- Closes the rod end of a 16 mm air cylinder at 10 bar. Lengths in mm inward from its outer face.
- Housing: a 17 seat, then at 6.6 a 30° cone narrowing to 16.6. A 17 x 1 circlip bears on the outer face.
- Air arrives from the side between 6.6 and 9.9 and must reach the piston.
- An 8 mm rod runs through. Retracted, its spanner flats reach 0.8 inside the outer face and must not touch the seal.
- Holds a rod seal 8 x 11 x 2.8 whose wiper lip stands 0.7 in front of its heel, and behind it a bush 12 x 4.
- Carries an elastic stop ring: pad 14.2 x 1.5, spigot 12 x 1.4 with a 12.6 x 0.6 bead at its tip. The piston stops on the pad at 12.2, with up to 1.1 kN.
- An O-ring 14 x 1.5 seals it in the seat.
- 3,000 a year.

Every surface is round about one axis, so the cover is turned from 6061-T6 bar and anodised.

The outside is a 16.96 head, 6.4 long, then a 30° cone that stops in the housing's cone with about 0.2 of end play. The nose is 14.4 across. It leaves a ring 1.1 wide in the 16.6 relief, far more area than the air needs.

The O-ring groove has a 14.6 root. In the 17 seat that leaves 1.2 for a 1.5 cord, a squeeze of about 20%.

Inside, one stepped bore opens toward the piston, so everything goes in from that side. A lip 2.3 thick with a 9.6 bore holds the rod seal back; the wiper's tip then lies 1.6 in, 0.8 clear of the flats. An 11 bore, 3 long, takes the seal, and a 12 bore the bush.

The same 12 bore runs on for the stop ring's spigot, with a 12.8 groove for its bead. The ring thus shuts the bush in, and no screw is needed.

CAD program (CadQuery, mm):

```python
"""Front cover."""

import math
import cadquery as cq

BREAK = 0.2  # broken edges
LEAD = 0.3  # lead-ins, on the radius
LEAD_ANGLE = 30  # from the axis, wherever a seal or a bush goes in
FIT = 0.04  # comes off a shaft that slides in a reamed or bored hole
FLOAT = 0.2  # round a moulded piece, or where several tolerances add up
SEAT_D = 17  # the housing's seat, J7
FRONT_SEAT = 8.8
CLIP_T = 1
CLIP_EDGE = 1.2
ORING_ROOT = 14.6
ORING_GROOVE = 2
ORING_LAND = 0.8  # between the groove and the cover's cone
COLLAR_D, NOSE_D = 15.8, 14.4  # air flows round the nose
COVER_LIP, COVER_LIP_BORE = 2.3, 9.6  # keeps the rod seal behind the spanner flats
ROD_SEAL_D = 11
ROD_SEAL_ROOM = 3
ROD_BUSH_D = 12
ROD_BUSH_L = 4
SPIGOT_L = 1.4
BEAD_D, BEAD_L = 12.6, 0.6
COVER_IN = CLIP_EDGE + CLIP_T  # from each end of the housing to its cover
FRONT_HEAD = FRONT_SEAT - COVER_IN - FLOAT
ROD_BUSH_AT = COVER_LIP + ROD_SEAL_ROOM
FRONT_CUSHION_AT = ROD_BUSH_AT + ROD_BUSH_L
SNAP_D, SNAP_W = BEAD_D + FLOAT, BEAD_L + FLOAT  # the bead's groove
FRONT_COVER_L = FRONT_CUSHION_AT + SPIGOT_L


def lead_length(rise=LEAD):
    return rise / math.tan(math.radians(LEAD_ANGLE))


def groove_at(head):
    """The middle of a cover's O-ring groove, from its outer face."""
    return head - ORING_LAND - ORING_GROOVE / 2


def turned(*corners):
    """A solid about z, from the (diameter, z) corners of its half section."""
    return (
        cq.Workplane("XZ")
        .polyline([(d / 2, z) for d, z in corners])
        .close()
        .revolve(360, (0, 0), (0, 1))
    )


def lead_in(d, rise=LEAD):
    """The shallow cone that leads a seal or a bush into a bore."""
    return turned((0, 0), (d + 2 * rise, 0), (d, -lead_length(rise)), (0, -lead_length(rise)))


def groove(root, start, width):
    """An outside groove about z."""
    return turned((root, start), (2 * root, start), (2 * root, start + width), (root, start + width))


def cover_body(head, length):
    """The outside, and the stop ring's seat. z = 0 bears on the circlip; the cone behind the head stops in the housing."""
    d = SEAT_D - FIT
    collar = head + lead_length((d - COLLAR_D) / 2)
    snap = cq.Workplane("XY", origin=(0, 0, length - SPIGOT_L)).circle(SNAP_D / 2).extrude(SNAP_W)
    return (
        turned((0, 0), (d, 0), (d, head), (COLLAR_D, collar), (NOSE_D, collar), (NOSE_D, length), (0, length))
        .faces(">Z")
        .edges()
        .chamfer(BREAK)
        .cut(groove(ORING_ROOT, groove_at(head) - ORING_GROOVE / 2, ORING_GROOVE))
        # the cushion's seat
        .faces(">Z")
        .workplane(origin=(0, 0, length))
        .hole(ROD_BUSH_D, SPIGOT_L)
        .cut(lead_in(ROD_BUSH_D, BREAK).translate((0, 0, length)))
        .cut(snap)
    )


cover = (
    cover_body(FRONT_HEAD, FRONT_COVER_L)
    .faces(">Z")
    .workplane(origin=(0, 0, FRONT_COVER_L))
    .hole(COVER_LIP_BORE)
    .faces(">Z")
    .workplane(origin=(0, 0, FRONT_COVER_L))
    .hole(ROD_SEAL_D, FRONT_COVER_L - COVER_LIP)
    .faces(">Z")
    .workplane(origin=(0, 0, FRONT_COVER_L))
    .hole(ROD_BUSH_D, FRONT_COVER_L - ROD_BUSH_AT)
)

result = cover
```
